Screws are blown to a moving head through flexible plastic hoses. As the head travels, the hoses must slide lengthways without rubbing on each other or on metal. A guide on the head's side arm keeps them apart.

- Up to four hoses, each 14 mm outside, run parallel and 20 mm apart, centred on the guide.
- They lie 14 mm above the arm's upper face.
- The arm is flat, 34 mm wide and 15 mm thick. It has M5 threads at 50 mm either side of the guide's centre.
- A second guide sits on the same arm, 140 mm away centre to centre.
- The hoses slide dry, in wood dust, two shifts a day.
- Fitters must be able to remove the guide from above.

The need is 80 a year.

Dry sliding against a plastic hose calls for a material that is slippery without grease, since grease would hold the dust. Acetal is, and it mills cleanly. A mould would never pay at 80 a year.

The guide is a plain block of 30 x 120 x 28 mm. Its height puts the hoses' centre line at the required 14 mm. Four holes of 16 mm give each hose 1 mm all round, so that it can slide and tilt a little as it bends. At 20 mm apart they leave webs of 4 mm, with 6 mm above and below.

A hose that tilts would be scraped on a sharp mouth each time the head travels. Both mouths of every hole are therefore rounded to a radius of 1.5 mm; that still leaves 1 mm flat between neighbours.

The 30 mm thickness stays inside the 34 mm arm. The length of 120 mm leaves 20 mm to the next guide and room for a screw outside the last hose at each end.

Those two M5 screws go in from above. Their heads are sunk 7 mm, so M5 x 30 reaches 9 mm into the arm and nothing stands up to catch a hose.

The model, in CadQuery:

```python
"""Hose guide."""

import cadquery as cq

CLEARANCE = {3: 3.4, 4: 4.5, 5: 5.5, 6: 6.6, 8: 9, 10: 11}
COUNTERBORE = {4: 8, 5: 10, 6: 11, 8: 14}
HOSE_D, HOSE_LANES, HOSE_GUIDE, HOSE_GUIDE_HOLES = 14, (-30, -10, 10, 30), (30, 120, 28), (-50, 50)
HOSE_MOUTH_R = 1.5  # a sharp mouth would scrape a hose that tilts

guide = (
    cq.Workplane("XY")
    .box(*HOSE_GUIDE, centered=(True, True, False))
    .faces(">X")
    .workplane(centerOption="CenterOfMass")
    .pushPoints([(y, 0) for y in HOSE_LANES])
    .hole(HOSE_D + 2)
    .edges("%CIRCLE")
    .fillet(HOSE_MOUTH_R)  # both mouths of each; the screws' holes come after and stay sharp
    .faces(">Z")
    .workplane(centerOption="CenterOfMass")
    .pushPoints([(0, y) for y in HOSE_GUIDE_HOLES])
    .cboreHole(CLEARANCE[5], COUNTERBORE[5], 7)
)

result = guide
```
